- First gear of a small gearmotor: it sits on the motor's shaft and turns a crown gear at right angles.
- Shaft: 2 mm steel, 9 mm long from the motor's face, the last 5 mm flattened to 1.5 mm across.
- Crown gear: acetal, 29 face teeth, module 0.5, 20 degrees, for a reduction of 29:9. Its axis crosses the shaft's axis 14.75 mm from the motor's face.
- Its teeth lie 7.2 to 8.3 mm from that axis. Their tips are 1.9 mm from the shaft's axis, their roots 3.05 mm.
- Round the crown's axis a hub of 3.9 mm radius turns in the same plane, and must not be touched.
- 9,600 rpm, 0.003 N m when stalled; greased.
- Pushed on by hand tool; 40,000 a year.

Nine teeth on a 2 mm shaft leave very little wall, and that settles most of this gear. With standard teeth the root radius would be 1.63 mm. Shifting them outward by 0.3 of a module raises it to 1.78 mm, so 0.78 mm of acetal surrounds the bore. The tips, at 2.85 mm, still clear the crown's roots by 0.2 mm.

Such a wall would split under a full press fit. The shaft's flat therefore does the driving, the bore is the shaft's own size, and only three low ribs of 0.08 mm grip.

The gear is 5.3 mm long: 4.5 mm of bore and a closed end of 0.8 mm. That end stops on the shaft's tip, which sets the position without a gauge, and it leaves about 1 mm to the turning hub.

It is injection moulded in acetal, which is slippery and moulds well in small teeth. The crown gear is acetal too, and that pair wears and squeaks when dry, so this mesh depends on its grease. The closed end also gives the gate a central place, so the thin wall fills without a knit line.

CAD program (CadQuery, mm):

```python
"""Motor pinion. The shaft's flat drives it. The bore is at the shaft's size, and only three low ribs grip, which strain the 0.8 wall by under 1%.
The closed end stops on the shaft's tip.
The shaft's axis is z. z = 0 is the bore's open end, 4.5 from the motor's face, and z points away from the motor."""

import math
import cadquery as cq

BITE, CRUSH_R = 0.1, 0.3  # BITE sizes the lead-in's small end; CRUSH_R is the ribs' radius, and MOTOR_PINION_BITE how far they stand into the shaft
MODULE, PRESSURE_ANGLE, BACKLASH = 0.5, 20, 0.08
MOTOR_TEETH = 9
MOTOR_SHIFT = 0.3
MOTOR_PINION_L, MOTOR_PINION_CAP, MOTOR_PINION_BITE = 4.5, 0.8, 0.08
MOTOR_SHAFT_D = 2
MOTOR_FLAT = 1.5


def polar(radius, angle):
    return radius * math.cos(angle), radius * math.sin(angle)


def half_tooth(teeth, shift, radius):
    """Half the angle that an involute tooth takes up at that radius."""
    pitch, angle = MODULE * teeth / 2, math.radians(PRESSURE_ANGLE)
    local = math.acos(min(1, pitch * math.cos(angle) / radius))
    at_pitch = (math.pi / 2 + 2 * shift * math.tan(angle)) / teeth - BACKLASH / (4 * pitch)
    return at_pitch + math.tan(angle) - angle - math.tan(local) + local


def gear_outline(teeth, shift, tip_relief=0.0):
    """Involute teeth, the first one pointing to +y."""
    pitch, angle = MODULE * teeth / 2, math.radians(PRESSURE_ANGLE)
    base, tip, root = pitch * math.cos(angle), pitch + MODULE * (1 + shift) - tip_relief, pitch - MODULE * (1.25 - shift)
    start = max(base, root)
    middle = (start + tip) / 2

    def half(radius):
        return half_tooth(teeth, shift, radius)

    outline = cq.Workplane("XY").moveTo(*polar(root, math.pi / 2 - half(root)))
    for k in range(teeth):
        mid = math.pi / 2 + 2 * math.pi * k / teeth
        if k > 0:
            outline = outline.lineTo(*polar(root, mid - half(root)))
        if base > root:
            outline = outline.lineTo(*polar(base, mid - half(base)))
        outline = (
            outline.threePointArc(polar(middle, mid - half(middle)), polar(tip, mid - half(tip)))
            .lineTo(*polar(tip, mid + half(tip)))
            .threePointArc(polar(middle, mid + half(middle)), polar(start, mid + half(start)))
        )
        if base > root:
            outline = outline.lineTo(*polar(root, mid + half(root)))
    return outline.close()


teeth = gear_outline(MOTOR_TEETH, MOTOR_SHIFT, tip_relief=0.05)
ribs = (
    cq.Workplane("XY")
    .polarArray(MOTOR_SHAFT_D / 2 - MOTOR_PINION_BITE + CRUSH_R, 30, 360, 3)
    .circle(CRUSH_R)
    .extrude(MOTOR_PINION_L)
)

flat_y = MOTOR_FLAT - MOTOR_SHAFT_D / 2
flat_x = math.sqrt((MOTOR_SHAFT_D / 2) ** 2 - flat_y**2)
bore = (
    cq.Workplane("XY")
    .moveTo(-flat_x, flat_y)
    .threePointArc((0, -MOTOR_SHAFT_D / 2), (flat_x, flat_y))
    .close()
    .extrude(MOTOR_PINION_L)
    .cut(ribs)
)
lead_in = (
    cq.Workplane("XZ")
    .polyline([(0, 0), (MOTOR_SHAFT_D / 2 + 0.1, 0), (MOTOR_SHAFT_D / 2 - BITE - 0.05, 0.5), (0, 0.5)])
    .close()
    .revolve(360, (0, 0), (0, 1))
)

pinion = teeth.extrude(MOTOR_PINION_L + MOTOR_PINION_CAP).cut(bore).cut(lead_in)

result = pinion
```
